- Sits between a strain wave gear and its motor. It centres both on one axis and keeps the gear's grease out of the motor.
- Datum: the gear's rear face, z = 0, motor side positive.
- Gear: 80 mm outside, with a 66 mm pilot bore. Its thin diaphragm ends at z = −1.5, and ahead of that its sleeve is 42 mm inside. The wave generator is 7 mm long, ends at z = −16 and has 0.004 mm of play on the shaft.
- Motor casing: 80 mm face at z = 4, with a 60.05 mm bore. It holds the shaft's rear bearing, whose middle is at z = 31.5.
- Rotor bearing 25 × 37 × 7 mm, its rear at z = 6. Lip seal 25 × 32 × 4 mm on the shaft ahead of it.
- Through all three, on a 74 mm circle: twelve M3 screws from 15°, two M2.5 at 0° and 180°, a 3 mm dowel at 90°.
- 54 N m peak passes through; the shaft turns at 3,030 rpm.
- The wave generator may run out by 0.02 mm. The air may reach 50 °C, and the motor, whose windings trip at 110 °C, warms the part further.
- Yearly need: 3,000.

Run-out decides this part. The bearing seat, the gear's pilot and the casing's spigot are turned in one set-up from 6061-T6 bar, so that they share an axis.

The pilot is 65.992 mm across and 1.2 mm long, which leaves 0.3 mm to the diaphragm. The bearing seat is 36.988 mm, a 0.012 mm press. Aluminium outgrows the steel ring by 0.000011 × 37 × 30 = 0.012 mm between 20 and 50 °C, so the press alone would be gone in hot air. With the motor's heat, at 80 °C, the ring would be 0.000011 × 37 × 60 − 0.012 = 0.012 mm loose. The flange therefore goes onto the bearing warm, with retaining compound.

The seal sits in a 41 mm hub that reaches forward into the gear's sleeve and stops 6 mm short of the wave generator. That uses room that is empty anyway and keeps the joint short. An O-ring groove in the front face, inside the screw circle, closes the other way out for grease.

Between gear and casing the flange is 4 mm thick and simply clamped. A 60.05 mm spigot, 2 mm long, centres the casing; it has the size of the casing's bore. With a spigot's usual 0.04 mm of play, the casing, and the shaft's rear bearing with it, could sit 0.02 mm off. That bearing is 29 mm behind the front one and the wave generator 22 mm ahead of it, so the wave generator would go 0.02 × 22 / 29 = 0.015 mm off the gear's axis: a run-out of 0.03 mm, where 0.02 is allowed. The spigot is therefore held within ±0.005 mm, and the casing's designer is asked to hold the bore as closely. At most 0.01 mm of play is then left, which gives 0.008 mm. The pilot's play adds 0.008 mm and the wave generator's, on the shaft, 0.004 mm: 0.02 mm in all, with nothing to spare. The flange goes onto the bearing first, and into the casing only when it is cold again: 40 °C warmer, the spigot is 0.000023 × 60 × 40 = 0.055 mm larger.

The model, in FreeCAD:

```python
"""Small front flange. The gear's rear face, z = 0 in the brief, lies at z = -39 here; the motor side is positive in both."""

import math
import FreeCAD as App
import Part
from FreeCAD import Vector

HAT_FIT, SEAT_PRESS = 0.008, 0.012
BOND = 0.05  # play of a bonded seat
BREAK = 0.5  # lead-in chamfer, and the break of a cut edge on a cast skin
GROOVE_DEEP, GROOVE_WIDE = 0.75, 1.3  # of an O-ring's groove in a face, in cords
GEAR_SCREWS = 12
BEARING_W = 7
DOWEL_ANGLE, DOWEL_PLAY = 90, 0.1  # clocks gear, front flange, casing and housing
CLEAR = {2: 2.4, 2.5: 2.9, 3: 3.4, 4: 4.5, 5: 5.5, 6: 6.6, 8: 9}

end = -64  # output end of the housing
cord = 1
m = 3  # thread of each ring of screws
# Strain wave gear, hat type, on its crossed roller bearing
gear_d, gear_pcd = 80, 74
hat_bore = 66
gear = end + 1  # front of the circular spline
race = gear + 6.5
hat = race + 15
front = hat + 2.5  # front flange's face
hat_ring_r = 33.75  # O-ring on the gear's face, between its grease and its screws
# Frameless motor and its casing
stator_d = 60
casing = front + 4
journal = casing + 2  # back of the front bearing
# Two screws and a dowel make one unit of gear, front flange and casing
keeper_m = 2.5
# Rotor shaft, bearings and seals
front_bearing = (25, 37, BEARING_W)
shaft_seal_d, hub_d = 32, 41
hub = front - 10


def polar(r, angle, z=0):
    return Vector(r * math.cos(math.radians(angle)), r * math.sin(math.radians(angle)), z)


def broken(corners):
    """The outline through corners (r, z); a third number is that corner's chamfer."""
    points = []
    for k, (r, z, *size) in enumerate(corners):
        for other in (corners[k - 1], corners[(k + 1) % len(corners)]) if size else ():
            share = size[0] / math.dist((r, z), other[:2])
            points.append((r + (other[0] - r) * share, z + (other[1] - z) * share))
        points += [] if size else [(r, z)]
    return points


def half_section(corners):
    points = [Vector(r, 0, z) for r, z in broken(corners)]
    return Part.Face(Part.makePolygon(points + points[:1]))


def ring_of(d, count, z, start=0):
    """Places on a bolt circle."""
    return [polar(d / 2, start + 360 * k / count, z) for k in range(count)]


def drill(places, d, depth):
    return [Part.makeCylinder(d / 2, depth, place) for place in places]


def gear_groove(r, face):
    """For an O-ring in a face that lies on the gear."""
    wide, deep = GROOVE_WIDE * cord, GROOVE_DEEP * cord
    outside = Part.makeCylinder(r + wide / 2, deep, Vector(0, 0, face))
    return outside.cut(Part.makeCylinder(r - wide / 2, deep, Vector(0, 0, face)))


def front_flange_section():
    """Carries the front bearing and the seal between gear and motor, and centres the flexspline. It goes onto the bearing warm, with retaining compound, and then into the casing cold."""
    seal, bearing, r = shaft_seal_d / 2, (front_bearing[1] - SEAT_PRESS) / 2, gear_d / 2
    hat, stator, shoulder = (hat_bore - HAT_FIT) / 2, (stator_d + BOND) / 2, journal - BEARING_W  # the spigot has the size of the casing's bore, both +-0.005
    return [(seal, hub, BREAK), (hub_d / 2, hub, BREAK), (hub_d / 2, front - 1.2), (hat, front - 1.2, 0.3), (hat, front), (r, front, BREAK),
            (r, casing, BREAK), (stator, casing), (stator, journal, BREAK), (bearing, journal, BREAK), (bearing, shoulder), (bearing - 2.2, shoulder),
            (bearing - 2.2, shoulder - 1), (seal - 2, shoulder - 1), (seal - 2, hub + 4), (seal, hub + 4)]


flange = half_section(front_flange_section()).revolve(Vector(0, 0, 0), Vector(0, 0, 1), 360)
flange = flange.cut(gear_groove(hat_ring_r, front))
holes = drill(ring_of(gear_pcd, GEAR_SCREWS, front, 180 / GEAR_SCREWS), CLEAR[m], casing - front)
holes += drill(ring_of(gear_pcd, 2, front), CLEAR[keeper_m], casing - front)
holes += drill(ring_of(gear_pcd, 1, front, DOWEL_ANGLE), m + DOWEL_PLAY, casing - front)

result = flange.cut(holes)
Part.show(result)
```
